Two brass pipes carry oxygen along a cutting machine's beam. Each end of each pipe needs a fitting on which a hose can be screwed and changed.
- Hose side: EN 560 union, G1/4 right-hand male, with a 45° cone seat for a nipple of 4 mm bore.
- Pipe side: tube 14 mm outside and 10 mm inside, standing 10 mm out of its clamp. The joint is permanent.
- Below the pipe, a ledge runs 8 mm beyond the clamp, 9.5 mm under the pipe's axis. It must stop the fitting from turning while the hose nut is tightened.
- Pipes lie side by side at 26 mm pitch.
- Pressure: 15 bar of oxygen, without leaks.
- Four a machine make 800 a year.

Tightening a hose nut would twist the pipe's joint unless the fitting itself is held. So the body is a hexagon of 19 mm across flats. One flat rests on the ledge 9.5 mm below the axis, and the corners still leave 4 mm to the next pipe's fitting.

Hexagon bar gives that shape for nothing; the rest is turned. Brass C360 cuts freely, brazes well and does not readily burn in oxygen.

A socket of 14.1 mm, 10 mm deep, takes the pipe with a brazing gap of 0.05 mm all round. At 15 bar the gas pushes with 1.5 × 154 = 231 N, and the joint's 440 mm² carries only 0.5 MPa.

The stub has 9 mm of thread, and behind it a 3 mm relief where the thread runs out. Its cone is 4 mm deep. The bore behind it is 5.8 mm, wider than the nipple's 4 mm, so the fitting does not throttle the flow.

The model, in build123d:

```python
"""Pipe inlet. A union stub with a socket for the pipe; the outlet is the same piece.

Z is the pipe's axis and points to the hose. The clamp ends at z = 249, where the socket opens, and the ledge lies at y = -9.5.
"""

import math
from build123d import *

UP = (0, 0, 1)
RIGHT = (1, 0, 0)
BACK = (0, 1, 0)
CUT = Mode.SUBTRACT
OXYGEN = (13.16, 17)
STUB_THREAD, STUB_RELIEF, CONE_RIM, CONE_DEPTH, CONE_ANGLE = 9, 3, 2, 4, 45  # a nipple seals in the stub's cone
STUB_LENGTH = STUB_THREAD + STUB_RELIEF
PIPE_D = 14
PIPE_LENGTH = 275
PIPE_FLATS = 19
PIPE_NUTS = ((34, 48), (PIPE_LENGTH - STUB_LENGTH - 14, PIPE_LENGTH - STUB_LENGTH))
PIPE_SOCKET = 10
BRAZE_GAP = 0.1


def at(point, way=UP):
    """A place whose Z axis points the given way; its X axis stays the machine's X where it can."""
    return Location(Plane(point, x_dir=BACK if way[0] else RIGHT, z_dir=way))


def outline(corners, plane=Plane.XY):
    """A sketch through corners (u, v), or (u, v, radius) where they are rounded."""
    with BuildSketch(plane) as sketch:
        Polygon(*[c[:2] for c in corners], align=None)
        for u, v, radius in (c for c in corners if len(c) == 3):
            fillet(sketch.vertices().sort_by_distance((u, v, 0))[0], radius)
    return sketch.sketch


def prism(axis, span, corners, mode=Mode.ADD):
    """Extrudes an outline over a span of X (corners y, z), Y (x, z) or Z (x, y)."""
    plane, way = {"X": (Plane.YZ.offset(span[0]), RIGHT), "Y": (Plane.XZ.offset(-span[0]), BACK), "Z": (Plane.XY.offset(span[0]), UP)}[axis]
    extrude(outline(corners, plane), span[1] - span[0], dir=way, mode=mode)


def rods(d, starts, way, length, mode=Mode.ADD):
    with Locations(*[at(start, way) for start in starts]):
        Cylinder(d / 2, length, align=(Align.CENTER, Align.CENTER, Align.MIN), mode=mode)


def disc(d, zs, mode=Mode.ADD):
    rods(d, [(0, 0, zs[0])], UP, zs[1] - zs[0], mode)


def turned(profile, mode=Mode.ADD):
    """Revolves corners (r, z) about Z."""
    revolve(outline(profile, Plane.XZ), Axis.Z, mode=mode)


def hexagon(flats, zs, mode=Mode.ADD):
    r = flats / math.sqrt(3)
    prism("Z", zs, [(r * math.cos(k * math.pi / 3), r * math.sin(k * math.pi / 3)) for k in range(6)], mode)


def cone_seat(union):
    """Radii of its mouth and its throat."""
    mouth = union[0] / 2 - CONE_RIM
    return mouth, round(mouth - CONE_DEPTH * math.tan(math.radians(CONE_ANGLE / 2)), 1)


def union_stub(union, top):
    """The male half of a union, its mouth at top."""
    r, (mouth, throat), foot, run_out = union[0] / 2, cone_seat(union), top - STUB_LENGTH, top - STUB_THREAD
    turned([(throat, foot), (r - 1, foot), (r - 1, run_out), (r, run_out), (r, top - 1), (r - 1, top), (mouth, top), (throat, top - CONE_DEPTH)])


union = OXYGEN

start = PIPE_NUTS[1][0]
with BuildPart() as inlet:
    hexagon(PIPE_FLATS, PIPE_NUTS[1])
    disc(2 * cone_seat(union)[1], PIPE_NUTS[1], CUT)
    union_stub(union, PIPE_LENGTH)
    disc(PIPE_D + BRAZE_GAP, (start, start + PIPE_SOCKET), CUT)

result = inlet.part
```
